Design the output of a quarter-turn valve actuator: driven by a worm, it turns the valve and meets the end stops. Heights are above the mounting face.
- Worm: hardened steel, one start, left hand, module 1.25, 15 mm pitch diameter; its axis is 32.5 mm off, at 31 mm.
- Bushes: 20 mm bores. Their flanges face each other at 16 and 37.3 mm.
- Seal: a 17 x 1.8 O-ring at 2.3 mm, in a 20.2 mm bore.
- Valve drive: 14 mm square, from 3 to 20 mm below the face.
- Stops: two M8 screws parallel to the worm, 10.5 mm either side of the output axis, at 20.5 mm. Their tips stand 10.5 mm from the axis, on one side.
- Cam shaft: an 8 mm knurled foot, pressed in from above down to 38.5 mm; its collar rests at 50 mm.
- Travel 90 degrees, plus 3 to each stop. Torque 50 N m, 110 stalled.
- 6,000 a year.

The worm is hardened steel, so the wheel should be bronze. Forging wheel, stop lug and shaft as one piece leaves no joint to carry 110 N m. Both journals and the throat are then turned in one chucking, so the teeth run true to the bushes.

A pitch diameter of 50 mm at module 1.25 gives 40 teeth on a full circle. Only 96 degrees are ever used, so a 126 degree sector is enough and saves bronze. The rim is hollowed round the worm and the tooth gaps curve with it, so the flanks touch along lines.

Below the sector sits the lug. Its two faces lie 10.5 mm from the axis and are angled to meet the screws squarely, 3 degrees past each end. A stall presses there with 110 / 0.0105 = 10.5 kN, which needs a test.

The 14 mm square is the weakest section in torsion: 50,000 / (0.208 x 14³) = 88 MPa. If the valve jams, the stalled drive raises that to 193 MPa, which the same test must cover.

The part in build123d (millimetres):

```python
"""Worm wheel shaft. Throated worm wheel, stop lug and shaft are one bronze forging; 50 N m presses the flanks with 600 MPa.

z = 0 lies 46 mm above the mounting face. The worm runs along x on the -y side, and the stop screws come in from +x; drawn with the valve shut."""

import math
from build123d import *

TRAVEL = 90
PITCH = {2: 0.4, 2.5: 0.45, 3: 0.5, 4: 0.7, 6: 1, 8: 1.25, 16: 1.5, 20: 1.5}
RUN = 0.05  # play of a running shaft
LEAD = 0.5  # lead-in chamfer
DRILL_POINT = 140
REAM_STOCK, REAM_SHORT = 0.2, 0.6
PRESSURE_ANGLE = 20
WORM_M, WORM_D, WHEEL_TEETH, WHEEL_W, WORM_BACKLASH = 1.25, 15, 40, 12, 0.12
WHEEL_THICKER = 0.1  # the bronze teeth gain what the steel thread gives up
WORM_LEAD = math.pi * WORM_M
WHEEL_R = WORM_M * WHEEL_TEETH / 2
WORM_CENTRES = WHEEL_R + WORM_D / 2
WORM = (-WORM_CENTRES, -15)


def polar(radius, angle, centre=(0, 0)):
    return centre[0] + radius * math.cos(math.radians(angle)), centre[1] + radius * math.sin(math.radians(angle))


JOURNAL_D = 20
LUG_R = 17
LUG_FACE = 10.5
LUG_Z = -30
OVERRUN = 3  # degrees from each end of travel, where a limit switch cuts the motor, to the stop; the drive coasts through 1.5 at most
WHEEL_Z = (WORM[1] - WHEEL_W / 2, WORM[1] + WHEEL_W / 2)
SECTOR, SECTOR_FILLET = (166.5, 292.5), 4  # it starts and ends in a tooth gap
OUTPUT_TOP, OUTPUT_SEAL_Z, OUTPUT_SHOULDER, OUTPUT_END, OUTPUT_SQUARE = 4, -43.7, -49, -66, 14  # ISO 5211 square 14
OUTPUT_GROOVE = (17.2, 1.8)
GROOVE_FACTOR = 4 / 3
CAM_SHAFT_D = 8
CAM_SHAFT_IN = 12
UP = (0, 0, 1)


def at_z(z):
    return Plane.XY.offset(z)


def facing(way, points):
    return [Plane(point, z_dir=way).location for point in points]


def turned(*points, axis=Axis.Z):
    """A body of revolution from (radius, height) points."""
    with BuildPart() as body:
        with BuildSketch(Plane.XZ if axis == Axis.Z else Plane.XY):
            Polygon(*points, align=None)
        revolve(axis=axis)
    return body.part


def bore(*steps, lead=LEAD, point=False):
    """What tools take out below z = 0: (diameter, depth) steps, a chamfer at the mouth, and the drill's point."""
    mouth = steps[0][0] / 2
    outline, top = [(0, 0), (mouth + lead, 0)] if lead else [(0, 0)], lead
    for d, depth in steps:
        outline += [(d / 2, -top), (d / 2, -depth)]
        top = depth
    return turned(*outline, (0, -top - point * steps[-1][0] / 2 / math.tan(math.radians(DRILL_POINT / 2))))


def tap_steps(d, depth):
    return (d, depth), (round(d - PITCH[d], 2), round(depth + 1.5 * PITCH[d] + 0.1, 1))


def ream_steps(d, depth):
    return (d, depth), (round(d - REAM_STOCK, 1), depth + REAM_SHORT)


def machined(holes):
    """The metal that a list of (kind, diameter, depth, way out, mouths) takes away."""
    tools = []
    for kind, d, depth, way, mouths in holes:
        drilled = {"tap": tap_steps, "ream": ream_steps}.get(kind)
        tool = bore(*(drilled(d, depth) if drilled else [(d, depth)]), lead={"ream": 0.3, "bore": LEAD}.get(kind, 0), point=bool(drilled))
        tools += [place * tool for place in facing(way, mouths)]
    return tools


def groove_faces(ring, z):
    return z - ring[1] * GROOVE_FACTOR / 2, z + ring[1] * GROOVE_FACTOR / 2


def groove(ring, z, outside):
    """An O-ring groove round a shaft."""
    low, high = groove_faces(ring, z)
    return turned((ring[0] / 2, low), (outside, low), (outside, high), (ring[0] / 2, high))


def stepped(*steps, lead=LEAD):
    """The profile of a shaft from (diameter, from, to) steps, with a chamfer at each end; a small step is a cone that leads onto the seat."""
    sizes = [0, *(d for d, *_ in steps), 0]
    points = [point for (d, start, end), before, after in zip(steps, sizes, sizes[2:]) for point in ((d / 2, start + (0 < before - d < 0.8)), (d / 2, end - (0 < after - d < 0.8)))]
    (r0, z0), (r1, z1) = points[0], points[-1]
    return [(r0 - lead, z0), (r0, z0 + lead), *points[1:-1], (r1, z1 - lead), (r1 - lead, z1)]


def shaft(profile):
    return turned((0, profile[0][1]), *profile, (0, profile[-1][1]))


def rod(outline, zs):
    with BuildPart() as bar:
        with BuildSketch(at_z(zs[0])):
            add(outline)
        extrude(amount=zs[1] - zs[0])
    return bar.part


def worm_gap(d):
    """The width of the worm's groove at a diameter."""
    return WORM_LEAD / 2 + WORM_BACKLASH + WHEEL_THICKER + (d - WORM_D) * math.tan(math.radians(PRESSURE_ANGLE))


WHEEL_RIM_R, WHEEL_PITCH = WHEEL_R + 1.5 * WORM_M, 360 / WHEEL_TEETH
THROAT_R, HOB_R = WORM_D / 2 - WORM_M, WORM_D / 2 + 1.2 * WORM_M  # both about the worm's axis
WHEEL_GAPS = [SECTOR[0] + k * WHEEL_PITCH for k in range(round((SECTOR[1] - SECTOR[0]) / WHEEL_PITCH) + 1)]


def sector_outline(tip, hub=LUG_R):
    """The hub and the sector that grows out of it."""
    with BuildSketch() as outline:
        with BuildLine():
            CenterArc((0, 0), tip, SECTOR[0], SECTOR[1] - SECTOR[0])
            Polyline(polar(tip, SECTOR[1]), (0, 0), polar(tip, SECTOR[0]))
        make_face()
        Circle(hub)
        fillet([v for v in outline.vertices() if any(math.dist((v.X, v.Y), polar(hub, end)) < 0.01 for end in SECTOR)], SECTOR_FILLET)
    return outline.sketch


def gap_root(z):
    """The radius of a tooth gap's floor, z above the worm's axis."""
    return WORM_CENTRES - math.sqrt(HOB_R**2 - z**2)


def gap_flank(radius, z, side):
    """A point on one flank of the gap that lies on +x: as far as a hob of the worm's shape reaches while it rolls with the wheel."""
    span, reach = math.acos(min(gap_root(z) / radius, 1)), []
    for k in range(-100, 101):
        turn = span * k / 100
        along, inward = radius * math.sin(turn), WORM_CENTRES - radius * math.cos(turn)
        half = (WORM_LEAD - worm_gap(2 * math.hypot(inward, z)) + WORM_BACKLASH) / 2
        middle = -WORM_LEAD * math.atan2(z, inward) / math.tau
        reach.append(side * turn + (half + side * (middle - along)) / WHEEL_R)
    return polar(radius, side * math.degrees(max(reach)))


def tooth_gap():
    """It curves round the worm, so that the flanks touch along lines right across the wheel."""
    with BuildPart() as gap:
        for k in range(-3, 4):
            z = k * (WHEEL_W + 0.4) / 6
            flanks = [[gap_flank(gap_root(z) + rise * WORM_M, z, side) for rise in (0, 0.15, 0.5, 1, 1.5, 2, 2.6)] for side in (-1, 1)]
            with BuildSketch(at_z(WORM[1] + z)):
                with BuildLine():
                    for points in flanks:
                        Spline(*points)
                    for end in (0, -1):
                        Line(flanks[0][end], flanks[1][end])
                make_face()
        loft()
    return gap.part


def lug_outline():
    """Its two faces meet the stop screws squarely, one at each end of the overrun; between them the hub is cut back."""
    swing = math.degrees(math.acos(LUG_FACE / LUG_R))
    shut, opened = OVERRUN, 360 - TRAVEL - OVERRUN
    with BuildSketch() as outline:
        with BuildLine():
            Line(polar(LUG_FACE, shut), polar(LUG_R, shut + swing))
            CenterArc((0, 0), LUG_R, shut + swing, opened - shut - 2 * swing)
            Line(polar(LUG_R, opened - swing), polar(LUG_FACE, opened))
            CenterArc((0, 0), LUG_FACE, opened, TRAVEL + 2 * OVERRUN)
        make_face()
    return outline.sketch


def flats(across, zs, radius):
    """What is milled away round a square."""
    with BuildPart() as waste:
        with BuildSketch(at_z(zs[0])):
            Circle(radius + 1)
            Rectangle(across, across, mode=Mode.SUBTRACT)
        extrude(amount=zs[1] - zs[0])
    return waste.part


with BuildPart() as wheel:
    add(rod(sector_outline(WHEEL_RIM_R), WHEEL_Z))
    with Locations((0, 0, WORM[1])):
        Torus(WORM_CENTRES, THROAT_R, mode=Mode.SUBTRACT)
    gap = tooth_gap()
    for angle in WHEEL_GAPS:
        add(gap.rotate(Axis.Z, angle), mode=Mode.SUBTRACT)
with BuildPart() as part:
    add(shaft(stepped((JOURNAL_D - RUN, OUTPUT_END, OUTPUT_TOP), lead=1)))
    add([wheel.part, rod(lug_outline(), (LUG_Z, WHEEL_Z[0]))])
    add(groove(OUTPUT_GROOVE, OUTPUT_SEAL_Z, JOURNAL_D), mode=Mode.SUBTRACT)
    add(flats(OUTPUT_SQUARE, (OUTPUT_END, OUTPUT_SHOULDER), JOURNAL_D), mode=Mode.SUBTRACT)
    add(machined([("ream", CAM_SHAFT_D, CAM_SHAFT_IN, UP, [(0, 0, OUTPUT_TOP)])]), mode=Mode.SUBTRACT)

result = part.part
```
